- Front wall, deck and switch panel of a robot's chest.
- Datum: waist axis at floor; x left, y back, z up.
- Chest base: front edge y -11.7; M3 threads x ±47, z 689.2.
- Shoulder servos: inner faces x ±42, tops z 817; M3 threads x ±46, y 33 and 51.
- Neck servo, under z 817: 24 mm disc at y 5; M2.5 threads x ±17, y 0 and 32.
- Controller board ahead: posts x ±45.5, z 704.5 and 763.5; rear sockets x ±27.5, z 712.5 and x 0, z 706.
- M3 threads: inertial unit x ±10, z 721.5; speaker x ±12, z 789.
- Shell screws: M3, x ±30, y -1 and 46.
- Facing back at y 63, z 797: rocker, cut-out 19.8 x 13, x 20; keyed 16 mm stop button, x -20.
- Neck leads: 14 mm grommet, x -15, y 47.
- Board's leads to neck, computer and stop button: through the wall about x ±27, z 780.
- Gantry: M5 eye bolts x ±31, y 28, 330 N together.
- 40 a year.

Wall, deck and panel follow each other like a hook, so one 2.28 mm sheet of 5052 with two folds makes all three and needs no joints between them. It is laser-cut, and holes that must line up across a fold are drilled afterwards.

The wall narrows to 76 mm between the shoulder servos. Its lower edge is cut away round the board's three rear sockets, and a tongue above the middle one holds the inertial unit. The deck has a wing on each side that lies on a servo's top and takes its two screws.

The gantry's pull decides the wings. Each eye bolt lifts with 165 N, 15 mm inside the screws. Across the 24 mm of metal left beside the screw holes that is about 120 MPa, below the alloy's yield of some 190. The eye bolts' holes take M5 clinch nuts, which are pressed in from below so that the pull seats them.

The part in CadQuery (millimetres):

```python
"""Bulkhead."""

import cadquery as cq

SPINE_Y = 5  # shoulders and neck stand this far behind the waist axis
SHOULDER_Z = 792
SHEET = 2.28
PLATE = 6.35
BEND_RADIUS = 2.4
CLEARANCE = {2.5: 2.9, 3: 3.4}
CLINCH_HOLE = 4.2
LARGE_WIDTH = 50
LARGE_SIDE_HOLES = [(y, z) for z in (-20, 20) for y in (-28, -46)]
SMALL_DISC = 24
SMALL_FACE_HOLES = [(x, y) for y in (5, -11, -27) for x in (-17, 17)]
BASE_Z = 686
BASE_MIDDLE = BASE_Z + PLATE / 2
SKIRT_Z = BASE_Z - 1.5  # sides and bulkhead reach a little below the base
SHOULDER_SERVO_X = 66
DECK_Z = SHOULDER_Z + LARGE_WIDTH / 2
DECK_TOP = DECK_Z + SHEET
WALL_Y, PANEL_Y, PANEL_Z = -14, 61, 797  # bulkhead's front, and its switch panel
BULKHEAD_HALF, PANEL_HALF, PANEL_BOTTOM, BULKHEAD_SCREW_X = 52, 38, 783, 47
BULKHEAD_OUTLINE = [(16.5, 712, 2), (16.5, 725, 2), (38.5, 725, 2), (38.5, 696, 3), (42.5, 692, 3), (42.5, SKIRT_Z, 2), (BULKHEAD_HALF, SKIRT_Z, 2), (BULKHEAD_HALF, 770, 3), (PANEL_HALF, 770, 2), (PANEL_HALF, 812), (BULKHEAD_HALF, 812), (BULKHEAD_HALF, 825)]
BULKHEAD_WINDOWS = [(0, 753, 64, 20, 6), *((x, 780, 13, 20, 4) for x in (-27, 27))]
DECK_WINGS = (25, 56)  # where the deck lies on the shoulder servos
SHELL_SCREWS_TOP = [(x, -1) for x in (-30, 30)]
BACK_SCREWS_TOP = [(x, 46) for x in (-30, 30)]
TETHER_POINTS, TETHER_HOLE = [(x, 28) for x in (-31, 31)], 6.4  # M5 clinch nuts for the eye bolts of a gantry
NECK_LEAD_HOLE = (-15, 47)
GROMMET_HOLE = 14
BOARD_Z = 734
BOARD_HOLES = [(x, y) for y in (-29.5, 29.5) for x in (-45.5, 45.5)]
IMU_Z = 721.5
IMU_SCREW = 10
SPEAKER_Z = 789
SPEAKER_SCREW = 12
ROCKER_X = 20
ROCKER_HOLE = (19.8, 13)
STOP_X, STOP_HOLE, STOP_KEY = -20, 16, (1.7, 9.8)  # 16 mm panel hole, and its keyway's width and reach


def outline(corners):
    """A polygon with rounded corners: x, y and, where it has one, the corner's radius."""
    points = [c[:2] for c in corners]
    sketch = cq.Sketch().polygon([*points, points[0]])
    for x, y, *radius in corners:
        if radius:
            sketch = sketch.reset().vertices(cq.selectors.NearestToPointSelector((x, y, 0))).fillet(radius[0])
    return sketch.reset()


def symmetric(half):
    """Completes the corners of an outline's +x half."""
    return [*half, *((-c[0], *c[1:]) for c in half[::-1] if c[0])]


BASE_FRONT = WALL_Y + SHEET
BULKHEAD_SCREWS = [(s * BULKHEAD_SCREW_X, BASE_MIDDLE) for s in (-1, 1)]
SHOULDER_SCREWS = [(s * (SHOULDER_SERVO_X + z), SPINE_Y - y) for s in (-1, 1) for y, z in LARGE_SIDE_HOLES if z < 0]
NECK_SERVO_SCREWS = [(x, SPINE_Y - y) for x, y in SMALL_FACE_HOLES if y != -11]
BOARD_POSTS = [(x, BOARD_Z + y) for x, y in BOARD_HOLES]
IMU_SCREWS, SPEAKER_SCREWS = [(s * IMU_SCREW, IMU_Z) for s in (-1, 1)], [(s * SPEAKER_SCREW, SPEAKER_Z) for s in (-1, 1)]

# Front wall, deck and switch panel in one
section = outline([
    (BASE_FRONT, SKIRT_Z - 1),
    (BASE_FRONT, DECK_Z, BEND_RADIUS),
    (PANEL_Y, DECK_Z, BEND_RADIUS),
    (PANEL_Y, PANEL_BOTTOM),
    (PANEL_Y + SHEET, PANEL_BOTTOM),
    (PANEL_Y + SHEET, DECK_TOP, BEND_RADIUS + SHEET),
    (WALL_Y, DECK_TOP, BEND_RADIUS + SHEET),
    (WALL_Y, SKIRT_Z - 1),
])
front = cq.Workplane("XZ", origin=(0, 100, 0)).placeSketch(outline(symmetric(BULKHEAD_OUTLINE))).extrude(200)
part = cq.Workplane("YZ", origin=(-60, 0, 0)).placeSketch(section).extrude(120).intersect(front)

# The deck is wide only where it lies on the shoulder servos
corners = [(s * (PANEL_HALF + 10), y) for s in (-1, 1) for y in (DECK_WINGS[0] - 35, DECK_WINGS[1] + 35)]
part = part.cut(cq.Workplane("XY", origin=(0, 0, DECK_Z)).pushPoints(corners).box(20, 70, 20))

# Holes in the deck
deck_holes = (
    cq.Workplane("XY", origin=(0, 0, DECK_Z))
    .pushPoints([NECK_LEAD_HOLE]).circle(GROMMET_HOLE / 2)
    .pushPoints(SHELL_SCREWS_TOP + BACK_SCREWS_TOP).circle(CLINCH_HOLE / 2)
    .pushPoints(SHOULDER_SCREWS).circle(CLEARANCE[3] / 2)
    .pushPoints(NECK_SERVO_SCREWS).circle(CLEARANCE[2.5] / 2)
    .pushPoints(TETHER_POINTS).circle(TETHER_HOLE / 2)
    .pushPoints([(0, SPINE_Y)]).circle((SMALL_DISC + 1) / 2)
    .extrude(SHEET)
)
part = part.cut(deck_holes)

# Holes and windows in the front wall
wall_holes = (
    cq.Workplane("XZ", origin=(0, WALL_Y, 0))
    .pushPoints(IMU_SCREWS + SPEAKER_SCREWS + BULKHEAD_SCREWS).circle(CLEARANCE[3] / 2)
    .pushPoints(BOARD_POSTS).circle(CLINCH_HOLE / 2)
    .extrude(-SHEET)
)
part = part.cut(wall_holes)
for x, z, width, height, radius in BULKHEAD_WINDOWS:
    window = cq.Workplane("XZ", origin=(x, WALL_Y, z)).rect(width, height).extrude(-SHEET).edges("|Y").fillet(radius)
    part = part.cut(window)

# Rocker switch, and stop button with its keyway
rocker = cq.Workplane("XZ", origin=(ROCKER_X, PANEL_Y, PANEL_Z)).rect(*ROCKER_HOLE).extrude(-SHEET)
stop = cq.Workplane("XZ", origin=(STOP_X, PANEL_Y, PANEL_Z)).circle(STOP_HOLE / 2 + 0.1).extrude(-SHEET)
key = cq.Workplane("XZ", origin=(STOP_X, PANEL_Y, PANEL_Z + STOP_KEY[1] / 2)).rect(*STOP_KEY).extrude(-SHEET)
part = part.cut(rocker).cut(stop.union(key))

result = part
```
